The carriage of a pallet wrapper is pulled by an 08B roller chain, whose rollers lie in a toothed steel comb, four between its five teeth. The comb takes the pull, up to 1.5 kN. This part only keeps the chain from creeping out of the comb, on the side away from it. From the chain's pitch line, the rollers reach out 4.25 mm and the side plates 5.9 mm; the gap between the side plates is 7.8 mm. A wall of the carriage's slide stands 27 mm from the pitch line. The part hangs on two M6 screws that come through the slide from behind, 16 mm from the pitch line and 36 mm apart along the chain, and end flush with its far side. 300 are made a year.

The part has to stand so close to the rollers that they can't leave the teeth, yet not rub on them. Its edge lies 4.6 mm from the pitch line, 0.35 mm off the rollers. That is inside the side plates' outline, so the part must fit between them: at 6 mm thick it has 0.9 mm of play on each side.

Six millimetres also hold six turns of M6 thread. The screws come from behind, so tapping the plate saves two nuts in a place that no spanner reaches.

It is laser-cut from S235, which stands the odd touch of a roller. It is 54.8 mm long, so it covers all four rollers in the comb, and 19.4 mm wide. That leaves 8 mm of steel behind the threads' centres and 3 mm of air to the slide's wall.

The model, in build123d:

```python
"""Chain keeper. Keeps the chain's rollers in the comb."""

import math
from build123d import *

CHAIN_PITCH = 12.7
COMB_T = 6
COMB_TEETH = 5
COMB_SCREW = (16, 18)
X = Vector(1, 0, 0)
Z = Vector(0, 0, 1)
SIDES = (-1, 1)
ON_FLOOR = (Align.CENTER, Align.CENTER, Align.MIN)


def sin(a):
    return math.sin(math.radians(a))


def tan(a):
    return math.tan(math.radians(a))


def at(point, way=Z, across=None):
    """The place at a point with its z axis along way, and its x axis along across."""
    return Location(Plane(Vector(point), x_dir=across, z_dir=way))


def outline(corners):
    """A face through corners (u, v), or (u, v, radius) where they are rounded."""
    turns = []
    for before, corner, after in zip(corners[-1:] + corners[:-1], corners, corners[1:] + corners[:1]):
        point, radius = Vector(*corner[:2]), corner[2] if len(corner) > 2 else 0
        back, on = ((Vector(*other[:2]) - point).normalized() for other in (before, after))
        half = back.get_angle(on) / 2
        turns.append((point + back * radius / tan(half), point + (back + on).normalized() * radius * (1 / sin(half) - 1), point + on * radius / tan(half)) if radius else (point,))
    edges = [Edge.make_three_point_arc(*turn) for turn in turns if len(turn) == 3]
    edges += [Edge.make_line(a[-1], b[0]) for a, b in zip(turns, turns[1:] + turns[:1]) if (a[-1] - b[0]).length > 1e-6]
    face = Face(Wire(edges))
    return face if face.normal_at().Z > 0 else -face


def oblong(u0, u1, v0, v1, radius=0):
    return outline([(u0, v0, radius), (u1, v0, radius), (u1, v1, radius), (u0, v1, radius)])


def rounds(points, way, d, length, mode=Mode.ADD):
    with Locations(*[at(p, way) for p in points]):
        Cylinder(d / 2, length, align=ON_FLOOR, mode=mode)


def holes(points, way, d, depth):
    rounds(points, way, d, depth, Mode.SUBTRACT)


END_VIEW = Plane.YZ  # sketches in (y, z); they are extruded toward +x
COMB_HALF = (COMB_TEETH - 1) / 2 * CHAIN_PITCH + 2

with BuildPart() as keeper:
    with BuildSketch(END_VIEW):
        add(oblong(4.6, COMB_SCREW[0] + 8, -COMB_HALF, COMB_HALF, 2))
    extrude(amount=COMB_T / 2, both=True)
    holes([(-COMB_T / 2, COMB_SCREW[0], end * COMB_SCREW[1]) for end in SIDES], X, 6, COMB_T)

result = keeper.part
```
